The head of an exhaust mist filter hangs beside a vacuum pump's oil case, takes 5.7 m³/h of oily gas from it and carries element, bowl and hose nozzle; 3,000 are made a year. From the middle of the bowl's sealing face (z up, case toward +y), an M14 hollow bolt stands at x 18, y 59 on a case seat at z 8, with its gas holes 10.5 mm below its head and a 1.5 mm ring under the head, while the case's side begins at y 37.7. The bowl seals on a 66 x 2 mm O-ring with M4 screws at x and y ±30, the element (55 mm outside, 40 mm bore) hangs on a central M5 shoulder screw and takes gas from inside outward, and the nozzle has an M12 x 1.5 thread and a 12 x 1.5 mm O-ring.

Gas has to cross from the bolt to the element's inside, and from its outside to the nozzle, without the two paths meeting. I mill the head from 6061 bar in three set-ups, since drilling and milling can cut both paths.

A 74 mm square body covers the bowl, and an arm 31 mm wide and 18 mm thick reaches over the case. A 19 mm chamber round the bolt lets its gas holes point any way. From there a 7.8 mm gallery, plugged at the arm's end, meets a 10 mm hole inside the element's bore. At full flow the gas runs at 1.58 l/s / 47.8 mm² = 33 m/s, a 7 mbar velocity head.

Cleaned gas rises to the nozzle through a curved slot at radius 29 mm, which leaves 6.5 mm of foam to seal. At least 2.6 mm of metal separates gallery and nozzle thread. O-ring grooves for bowl and arm are cut into the underside.

The part in OpenSCAD (millimetres):

```openscad
// Filter head.

$fn = 96;
eps = 0.01;

// directions of the bores, as turns of +z
UP = [0, 0, 0];
DOWN = [180, 0, 0];
NEAR = [90, 0, 0];
SIDES = [-1, 1];
PITCH = [[2.5, 0.45], [3, 0.5], [4, 0.7], [5, 0.8], [6, 1], [8, 1], [12, 1.5], [14, 1.5]];

CORD = 2;
GROOVE_W = 2.5;
GROOVE_DEEP = 1.55;
THIN_DEEP = 1.15;
BOLT_AT = [106, -41];
SEAT_Z = 159.5;
FILTER_AT = [88, -100, 151.5];
HEAD_W = 74;
HEAD_H = 24;
ARM_H = 26;
ARM_X = 6;
ARM_Y = 73;
HEAD_BEVEL = 4;
RAMP_L = 6;
ARM_LOW = SEAT_Z - FILTER_AT[2];
BANJO = [BOLT_AT[0] - FILTER_AT[0], BOLT_AT[1] - FILTER_AT[1]];
GALLERY = [15, 17];  // x, z
NOZZLE_X = 24;
BOWL_RING = 66;
ARM_RING = 17;
EXIT_SLOT = [29, -25, 25];  // radius, first and last angle
EXIT_W = 5;
EXIT_DEEP = 12;
BOWL_SCREWS = [for (a = SIDES, b = SIDES) [a * 30, b * 30]];
CHAMBER_D = 19;
CHAMBER_H = 8;
OUTLET_THREAD_L = 12;

// at, way, d, depth, kind: drill, flat, ream or tap
HEAD_HOLES = [
    [[BANJO[0], BANJO[1], ARM_H], DOWN, 14.5, ARM_H - ARM_LOW + 1, "drill"],
    [[NOZZLE_X, 0, HEAD_H], DOWN, 10.5, 18, "drill"],
    [[NOZZLE_X, 0, HEAD_H], DOWN, 12, OUTLET_THREAD_L + 2.5, "tap"],
    for (p = BOWL_SCREWS) [[p[0], p[1], 0], UP, 4, 9, "tap"],
    [[0, 0, 0], UP, 5, 11, "tap"],
    [[12, 7, 0], UP, 10, 20, "drill"],
    [[GALLERY[0], ARM_Y, GALLERY[1]], NEAR, 7.8, ARM_Y - 7, "drill"],
    [[GALLERY[0], ARM_Y, GALLERY[1]], NEAR, 7.97, 6, "ream"],
    [[NOZZLE_X, 0, HEAD_H], DOWN, 16, THIN_DEEP, "flat"]
];

h = HEAD_W / 2;

function slope(length, angle) = length * tan(angle);

// Diameter and depth of the drill that makes a hole, or goes before its tap or reamer.
function pilot(d, depth, kind) =
    kind == "tap" ? [d - lookup(d, PITCH), depth + 2 * lookup(d, PITCH)]
    : kind == "ream" ? [round((d - 0.2) * 10) / 10, depth + 1]
    : [d, depth];

module bore(d, depth, kind) {
    p = pilot(d, depth, kind);
    tip = kind == "flat" ? 0 : slope(p[0] / 2, 20);
    rotate_extrude()
        polygon([
            [0, -eps], [d / 2, -eps], [d / 2, depth],
            if (p[0] < d) each [[p[0] / 2, depth], [p[0] / 2, p[1]]],
            [0, p[1] + tip]
        ]);
}

module drill(holes) {
    for (hole = holes)
        translate(hole[0])
            rotate(hole[1])
                bore(hole[2], hole[3], hole[4]);
}

module ring_groove(at, bore) {
    translate([at[0], at[1], at[2] - eps])
        linear_extrude(GROOVE_DEEP + eps)
            difference() {
                circle(d = bore + CORD + GROOVE_W, $fn = 192);
                circle(d = bore + CORD - GROOVE_W, $fn = 192);
            }
}

module arc_slot(arc, width) {
    r = arc[0];
    first = arc[1];
    last = arc[2];
    n = 24;
    step = (last - first) / n;
    polygon([
        for (i = [0:n]) let (a = first + i * step)
            (r + width / 2) * [cos(a), sin(a)],
        for (i = [1:n - 1]) let (a = last + i * 180 / n)
            r * [cos(last), sin(last)] + width / 2 * [cos(a), sin(a)],
        for (i = [0:n]) let (a = last - i * step)
            (r - width / 2) * [cos(a), sin(a)],
        for (i = [1:n - 1]) let (a = first + 180 + i * 180 / n)
            r * [cos(first), sin(first)] + width / 2 * [cos(a), sin(a)]
    ]);
}

module head_outline() {
    c = HEAD_BEVEL;
    polygon([[c - h, -h], [h - c, -h], [h, c - h], [h, ARM_Y], [ARM_X, ARM_Y], [ARM_X, h], [-h, h], [-h, c - h]]);
}

module head_profile() {
    polygon([
        [-h, 0], [h, 0], [h, ARM_LOW], [ARM_Y, ARM_LOW],
        [ARM_Y, ARM_H - HEAD_BEVEL], [ARM_Y - HEAD_BEVEL, ARM_H],
        [h - 1, ARM_H], [h - 1 - RAMP_L, HEAD_H],
        [HEAD_BEVEL - h, HEAD_H], [-h, HEAD_H - HEAD_BEVEL]
    ]);
}

module side_bevel() {
    rotate([90, 0, 0])
        linear_extrude(2 * ARM_Y + 2, center = true)
            polygon([
                [h + eps, HEAD_H - HEAD_BEVEL - eps],
                [h + eps, ARM_H + eps],
                [h - HEAD_BEVEL + HEAD_H - ARM_H - eps, ARM_H + eps]
            ]);
}

module head() {
    difference() {
        intersection() {
            linear_extrude(ARM_H) head_outline();
            rotate([90, 0, 90])
                linear_extrude(2 * HEAD_W, center = true) head_profile();
        }

        // bevels along both sides
        side_bevel();
        mirror([1, 0, 0]) side_bevel();

        // gas passes round the hollow bolt here
        translate([BANJO[0], BANJO[1], GALLERY[1]])
            cylinder(d = CHAMBER_D, h = CHAMBER_H, center = true);

        // cleaned gas passes from the bowl to the nozzle
        translate([0, 0, -eps])
            linear_extrude(EXIT_DEEP + eps) arc_slot(EXIT_SLOT, EXIT_W);

        ring_groove([0, 0, 0], BOWL_RING);
        ring_groove([BANJO[0], BANJO[1], ARM_LOW], ARM_RING);
        drill(HEAD_HOLES);
    }
}

head();
```
